The waist stop of a robot has a swinging steel lever, 20 mm thick with a Ø20 mm bore and a rounded end 38 mm across. It needs a pivot that lets it swing 25° to either side and keeps it from lifting. The pivot stands on a flat cast post of Ø38, which has a central M10 thread 24 mm deep. When the stop is struck, the lever pushes the pivot sideways with about 3.5 kN. The joint works in the open, in dust and spray, and must come apart when the lever is changed. The shop needs 300 a year.

I make the pivot a turned C45 sleeve with a head, held by one M10 × 40 socket screw of class 12.9. The screw clamps the sleeve to the post, so the lever stays free however hard the screw is tightened.

The journal is Ø19.9 and 20.3 mm long, which gives the lever 0.1 mm of play in its bore and 0.3 mm endwise. The head is Ø38, as wide as the lever's end, and keeps the lever down. Against the spray the head is painted. Journal, foot and the floor under the screw's head stay bare: on the journal paint would use up the play, and under the clamp force it would creep and slacken the screw. The journal is greased before the lever goes on; the foot stays dry, as its friction holds the pivot.

A counterbore of Ø17, 10.5 mm deep, hides the screw's head. Its floor lies just above the journal, so the clamp force runs straight down the sleeve. About 19 mm of thread is left in the post. With 40 kN of clamp force and a friction of 0.12, the seat holds 4.8 kN sideways, more than the 3.5 kN asked.

The model, in build123d:

```python
"""Stop pivot."""

import math
from collections import namedtuple
from build123d import *

PITCH = {3: 0.5, 4: 0.7, 5: 0.8, 6: 1, 8: 1.25, 10: 1.5, 12: 1.75, 16: 2, 20: 2.5, 24: 3}
TAP_DRILL = {3: 2.5, 4: 3.3, 5: 4.2, 6: 5, 8: 6.8, 10: 8.5, 12: 10.2, 16: 14, 20: 17.5, 24: 21}
CLEAR = {3: 3.4, 4: 4.5, 5: 5.5, 6: 6.6, 8: 9, 10: 11, 12: 13.5, 16: 17.5, 20: 22}
HEAD = {3: 5.5, 4: 7, 5: 8.5, 6: 10, 8: 13, 10: 16, 12: 18, 16: 24}  # ISO 4762
CENTRE = ((0, 0),)


def corners(x, y):
    return ((x, y), (-x, y), (-x, -y), (x, -y))


def up(z, x=0, y=0):
    return Plane((x, y, z), (1, 0, 0), (0, 0, 1))


def contour(points):
    """A closed wire through corners (x, y), or (x, y, radius) where they are rounded."""
    ends = []
    for before, here, after in zip([points[-1], *points], points, [*points[1:], points[0]]):
        corner, radius = Vector(here[:2]), here[2] if len(here) > 2 else 0
        back, on = (Vector(before[:2]) - corner).normalized(), (Vector(after[:2]) - corner).normalized()
        if radius:
            half = math.radians(back.get_angle(on)) / 2
            ends.append((corner + back * (radius / math.tan(half)), corner + (back + on).normalized() * (radius / math.sin(half) - radius), corner + on * (radius / math.tan(half))))
        else:
            ends.append((corner,))
    edges = []
    for here, after in zip(ends, [*ends[1:], ends[0]]):
        if len(here) > 1:
            edges.append(Edge.make_three_point_arc(*here))
        edges.append(Edge.make_line(here[-1], after[0]))
    return Wire(edges)


def outline(points, plane=Plane.XY):
    face = Face(contour(points))
    return plane * (face if face.normal_at().Z > 0 else Face(contour(points[::-1])))


def prism(points, low, high, plane=Plane.XY):
    return Solid.extrude(outline(points, plane.offset(low)), plane.z_dir * (high - low))


def spun(points, plane=Plane.XY, angle=360):
    """A half section (radius, height), revolved about the plane's normal."""
    return plane * Solid.revolve(outline(points, Plane.XZ), angle, Axis.Z)


Cut = namedtuple("Cut", "kind name plane spots d depth free lead arc", defaults=(0, 0, None))
DRILL_POINT, JIG_POINT = math.tan(math.radians(20)), math.tan(math.radians(31))  # points of 140 and 118 degrees
PAD_CORNER = 8


def drilled(name, plane, spots, d, depth):
    return Cut("drill", name, plane, spots, d, depth)


def sunk(name, plane, spots, screw, through, deep=None):
    """Clearance holes with counterbores for socket cap screws."""
    return [drilled(name, plane, spots, CLEAR[screw], through + 0.5),
            Cut("sink", name + " heads", plane, spots, HEAD[screw] + 1, deep or screw + 0.5, CLEAR[screw])]


def pilot(cut):
    """Diameter and full depth of what is drilled for a hole."""
    if cut.kind == "tap":
        return TAP_DRILL[cut.d], cut.depth + 2 * PITCH[cut.d]
    return (cut.d - 0.3, cut.depth + 1.5) if cut.kind == "ream" else (cut.d, cut.depth)


def point_circle(cut):
    """The radius on which the chamfer mill's point runs."""
    return cut.d / 2 + (cut.depth - cut.lead) * (1 if cut.kind == "edge" else -1)


def swarf(cut):
    """What a feature takes away, at each of its spots."""
    if cut.kind == "pad":
        tool = prism([(*p, PAD_CORNER) for p in corners(cut.d[0] / 2, cut.d[1] / 2)], -cut.depth, 0)
    elif cut.kind == "rim":
        tool = spun([(cut.d / 2, 0), (cut.free / 2, 0), (cut.free / 2, -cut.depth), (cut.d / 2, -cut.depth)])
    elif cut.kind in ("edge", "mouth"):
        r, (start, end) = point_circle(cut), cut.arc or (0, 360)
        inner = [(r - cut.depth, 0)] if cut.kind == "edge" or cut.arc else [(0, -cut.depth), (0, 0)]
        tool = spun([*inner, (r + cut.depth, 0), (r, -cut.depth)], Plane.XY.rotated((0, 0, start)), end - start)
    elif cut.kind in ("drill", "jig", "ream", "tap"):
        d, depth = pilot(cut)
        mouth = [(cut.d / 2, 0), (cut.d / 2, -cut.depth), (d / 2, -cut.depth)] if d < cut.d else [(d / 2, 0)]
        tool = spun([(0, 0), *mouth, (d / 2, -depth), (0, -depth - (JIG_POINT if cut.kind == "jig" else DRILL_POINT) * d / 2)])
    else:
        mouth = [(cut.d / 2 + cut.lead, 0), (cut.d / 2, -cut.lead)] if cut.lead else [(cut.d / 2, 0)]
        tool = spun([(0, 0), *mouth, (cut.d / 2, -cut.depth), (0, -cut.depth)])
    return [Location(cut.plane) * Pos(*spot) * tool for spot in cut.spots]


def machine(cuts):
    """Cuts the features from the part that is being built."""
    add([shape for cut in cuts if cut.kind != "core" for shape in swarf(cut)], mode=Mode.SUBTRACT)


Turned = namedtuple("Turned", "outside inside cuts grooves threads fillets", defaults=((), (), (), (), ()))


def half_section(piece):
    """The corners (radius, z) of a turned piece: up the outside, down the inside."""
    inside = piece.inside or [(0, piece.outside[0][1]), (0, piece.outside[-1][1])]
    ring = [(Vector(d / 2, z), c[0] if c else 0) for d, z, *c in [*piece.outside, *reversed(inside)]]
    points = []
    for (before, _), (here, c), (after, _) in zip([ring[-1], *ring], ring, [*ring[1:], ring[0]]):
        points += [here + (other - here).normalized() * c for other in (before, after)] if c else [here]
    return [(round(p.X, 4), round(p.Y, 4)) for p in points]


def fillet_at(piece, corner):
    return next((radius for *other, radius in piece.fillets if math.dist(corner, other) < 0.001), 0)


LEVER_THICK = 20
LEVER_BORE = 20
STOP_PIVOT = Turned([(LEVER_BORE - 0.1, 0, 0.5), (LEVER_BORE - 0.1, LEVER_THICK + 0.3), (38, LEVER_THICK + 0.3, 0.5), (38, 31, 1.5)], (), sunk("screw", up(31), CENTRE, 10, 31))
piece = STOP_PIVOT

with BuildPart() as part:
    revolve(outline([(r, z, fillet_at(piece, (2 * r, z))) for r, z in half_section(piece)], Plane.XZ))
    for d, low, high in piece.grooves:
        revolve(outline([(d / 2, low), (d / 2 + 4, low), (d / 2 + 4, high), (d / 2, high)], Plane.XZ), mode=Mode.SUBTRACT)
    if piece.cuts:
        machine(piece.cuts)

result = part.part
```
